- Keeps dust and oil mist out where a cable enters a motor's frame. One pattern must serve both entries.
- Datum: the middle between the plate's two M3 screws, which stand 16.5 mm apart across the cable.
- Above: a metal cable plate, 24 x 24 mm at most, with an arch for the cable. Silicone sealant fills the arch round the cable's end, down to the gasket.
- Below, first entry: a flat face, 26 mm wide between grooves and ending 12 mm behind the datum, with a 9 mm lead hole centred 4.5 mm behind the datum. Round each screw is a spot face, 7 mm across and 0.4 mm deep, in which a 0.4 mm lock washer carries the shim.
- Below, second entry: a recess 27.5 mm square with 6 mm corner radii. It has a window 6 mm long and 15 mm wide, centred 6.5 mm behind. A plug of 13.8 x 3.1 mm is pushed through at assembly.
- Steel shims, 6 mm across and 1.2 mm high, surround both screws and stop the plate.
- Oil mist, a warm motor, and a slight pressure of purge air from inside.
- 800 a year.

Oil mist and warmth point to NBR. The shims fix the closed height at 1.2 mm, so 1.5 mm sheet is squeezed by 0.3 mm, or 20%: enough to seal, with no way to overtighten it. Over the first entry's spot faces the rubber has 1.6 mm of room and is not squeezed, but 1.3 mm of squeezed rubber still parts each of them from the slot.

Under the arch the plate does not press on the rubber. The sealant closes the room above it, but at the first entry nothing holds the rubber to the face behind the cable's end, and oil mist can creep beneath it to the lead hole. So a thin film of the same sealant must also go under the gasket there, round the lead hole and clear of the spot faces.

The outline is 26.5 mm square with 6 mm corners. It sits in the recess with 0.5 mm to spare on each side and reaches past the plate all round. At the first entry it overhangs the face by 0.25 mm at each side and 1.25 mm behind, but only outside the plate, where it has nothing to seal.

One slot, 14 x 6 mm and 6.5 mm behind the screws, serves both entries. It lies over the window and over most of the lead hole. The plug's corners are slightly wider than the slot's round ends, and the rubber gives about 0.3 mm there as it goes through.

Two 6.2 mm holes clear the shims. Between them and the slot only 1.7 mm of rubber is left, too narrow for a steel-rule die, so it is cut by laser, which needs no tool either.

CAD program (CadQuery, mm):

```python
"""Gasket."""

import cadquery as cq

CHANNEL_W = 15
WINDOW_L = 6
WINDOW_OFF = 6.5
PLATE_SCREWS = 16.5
GASKET, GASKET_T, GASKET_R, SQUEEZE = 26.5, 1.5, 6, 0.3
SHIM = (3.1, 6, GASKET_T - SQUEEZE)  # DIN 988
PLATE_SIDES = (PLATE_SCREWS / 2, -PLATE_SCREWS / 2)
PLATE_SPOTS = [(0, side) for side in PLATE_SIDES]

gasket = (
    cq.Workplane("XY")
    .box(GASKET, GASKET, GASKET_T, centered=(True, True, False))
    .edges("|Z")
    .fillet(GASKET_R)
    .faces(">Z")
    .workplane(origin=(0, 0, GASKET_T))
    .pushPoints([(WINDOW_OFF, 0)])
    .slot2D(CHANNEL_W - 1, WINDOW_L, 90)
    .cutThruAll()
    .pushPoints(PLATE_SPOTS)
    .circle(SHIM[1] / 2 + 0.1)
    .cutThruAll()
)

result = gasket
```
